Two timer knobs on the front of a bag sealer need scales that can be read at a glance. The plate lies on a flat steel panel, 115 mm wide and 111 mm high; heights are from the panel's foot, widths from its middle. The two potentiometers come through at 27.5 mm left and right, 57 mm up. Each has an M7 bush that stands 3 mm proud of the panel and takes a nut 2 mm high. The knobs have a 22 mm skirt and a pointer that stands upright at mid-turn; they turn 300 degrees. Four press-fitted posts show as 4.2 mm round ends at 47 mm left and right, 35 and 75 mm up, and should be hidden. The plate carries no load, is wiped clean, and is needed 1,500 times a year.

The bush leaves 3 mm and the nut takes 2, so the plate is 1 mm thick. The potentiometer nuts then hold it, through two 7.3 mm holes.

I use engraving laminate, ABS with a black face on a white core. A laser cuts the ticks 0.3 mm deep, down to the white, and then cuts the outline, so the marks can't be wiped off and no printing is needed.

Each scale has 19 ticks over 270 degrees, one every 15, alternately 5.5 and 4 mm long and 0.6 mm wide. They begin 18 mm from the centre, 7 mm outside the knob's skirt, and end at 23.5 mm, which keeps the two rings 8 mm apart.

The plate is 114 mm wide and runs from 30 to 108 mm up, so it covers all four post ends.

The part in FreeCAD (millimetres):

```python
"""Dial plate."""

import FreeCAD as App
import Part
from FreeCAD import Vector

DIAL_X = 27.5
DIAL_UP = 57
DIAL_SWEEP = 270
PLATE_W, PLATE_UP, PLATE_T = 114, (30, 108), 1
TICKS, TICK_R, TICK_LONG, TICK_SHORT, TICK_W = 19, 18, 5.5, 4, 0.6


def plate(w, l, t, r=1):
    box = Part.makeBox(w, l, t, Vector(-w / 2, -l / 2, 0))
    return box.makeFillet(r, [e for e in box.Edges if e.BoundBox.ZLength > t / 2])


def ticks(x, length, start, sweep, count):
    """Evenly spaced ticks of one length, as a cutter for the dial at x."""
    tick = Part.makeBox(length, TICK_W, 0.3, Vector(TICK_R, -TICK_W / 2, PLATE_T - 0.3))
    cutters = []
    for i in range(count):
        cutter = tick.copy()
        cutter.rotate(Vector(0, 0, 0), Vector(0, 0, 1), start + i * sweep / (count - 1))
        cutter.translate(Vector(x, DIAL_UP, 0))
        cutters.append(cutter)
    return Part.makeCompound(cutters)


dial = plate(PLATE_W, PLATE_UP[1] - PLATE_UP[0], PLATE_T)
dial.translate(Vector(0, sum(PLATE_UP) / 2, 0))
for x in (-DIAL_X, DIAL_X):
    dial = dial.cut(Part.makeCylinder(7.3 / 2, PLATE_T + 2, Vector(x, DIAL_UP, -1)))

# long and short ticks alternate, with a long one at each end
step = DIAL_SWEEP / (TICKS - 1)
start = 90 - DIAL_SWEEP / 2
for x in (-DIAL_X, DIAL_X):
    dial = dial.cut(ticks(x, TICK_LONG, start, DIAL_SWEEP, TICKS // 2 + 1))
    dial = dial.cut(ticks(x, TICK_SHORT, start + step, DIAL_SWEEP - 2 * step, TICKS // 2))

result = dial
Part.show(result)
```
